A plastic body cover of about 4 kg stands on pegs at its foot. Near its top, two screws keep it from tipping forward; this part receives one of them.

- The lug stands on a horizontal steel shelf, at the shelf's front edge: its front face is 0.35 mm ahead of that edge, and 0.15 mm behind the cover.
- The M6 screw comes in level, 15 mm above the shelf's top face, square to the cover.
- The cover is 3.3 mm thick and its inner face lies directly in front of the lug. Under the screw head is a 1.6 mm washer; the screw is 12 mm long.
- The screw is undone whenever the body is opened, from the front only, with no hand behind.
- Load: the cover's weight and a person's tug on it.
- Needed: 400 a year.

Nobody can hold a nut behind the cover, so the lug itself has to carry the thread. It is a small flat plate in S235, laser-cut, tapped M6 and welded to the shelf by its lower edge.

The screw has 12 − 1.6 − 3.3 = 7.1 mm left once it is through washer and cover. A 6.35 mm plate uses nearly all of that and gives six turns of thread.

The plate is 24 mm wide and 26 mm high: 15 mm from the shelf up to the hole, and 11 mm above it. That leaves 9 mm of steel on each side of the thread and 8 mm over it. The two upper corners are rounded by 5 mm; the lower ones stay square, for a full-width weld. This runs along the back only: in front there is no shelf to weld to, and a bead would hold the cover off.

The part in CadQuery (millimetres):

```python
"""Cover lug, drawn lying flat: the origin is on the screw's axis, at the back face.
y points up, with the shelf's top at y = -15, and the plate grows along z toward the cover."""

import cadquery as cq

T6 = 6.35
SHELF_TOP = 1267
COVER_SCREW = (255, 1282)

bottom = SHELF_TOP - COVER_SCREW[1]

lug = (
    cq.Workplane("XY")
    .polyline([(12, bottom), (12, 11), (-12, 11), (-12, bottom)])
    .close()
    .extrude(T6)
    .edges("|Z and >Y")
    .fillet(5)
    .faces(">Z")
    .workplane(origin=(0, 0, 0))
    .hole(6)
)

result = lug
```
